A bench-mounted robot arm stands on a hollow cast base, and this part closes that base from below, so that wires can't hang out and dust stays away from them. Taking the bench surface as datum, the base has a round recess 114 mm across and 5 mm deep; above it the cable room opens at 98 mm. Four M3 threads, 8 mm deep, start at the recess's floor, evenly spaced on a 105 mm circle. Nothing may touch the bench, screw heads included, because the base must sit flat on its own rim. There is no load beyond handling, the workshop is dry and dusty, and 1,000 are needed a year.

This is a lid with no load, so it should be the cheapest flat piece that stays flat. I cut it by laser from 1.5 mm 5052 aluminium sheet, which needs no tool and no paint indoors.

The height decides the thickness. The recess is 5 mm deep; 1.5 mm of plate and a 3 mm M3 cap head use 4.5, so the heads stay 0.5 mm off the bench. A 2 mm plate would bring them level with it.

At 113 mm across, the disc has 0.5 mm of play all round in the recess and overlaps the 98 mm opening by 7.5 mm. The four holes are 3.4 mm, which takes up the casting's hole positions, and 2.3 mm of metal remains outside each.

CAD program (CadQuery, mm):

```python
"""Base plate. z = 0 is its underside, 3.5 mm above the bench; the top lies against the recess's floor."""

import cadquery as cq

CLEARANCE = {2.5: 2.9, 3: 3.4, 4: 4.5, 5: 5.5, 6: 6.6, 8: 9}
FLOOR_D = 113
FLOOR_THICK = 1.5
FLOOR_PCD = 105
FLOOR_ANGLES = (20, 110, 200, 290)

result = (
    cq.Workplane("XY")
    .circle(FLOOR_D / 2)
    .extrude(FLOOR_THICK)
    .faces(">Z")
    .workplane(origin=(0, 0, 0))
    .polarArray(FLOOR_PCD / 2, FLOOR_ANGLES[0], 360, len(FLOOR_ANGLES))
    .hole(CLEARANCE[3])
)
```
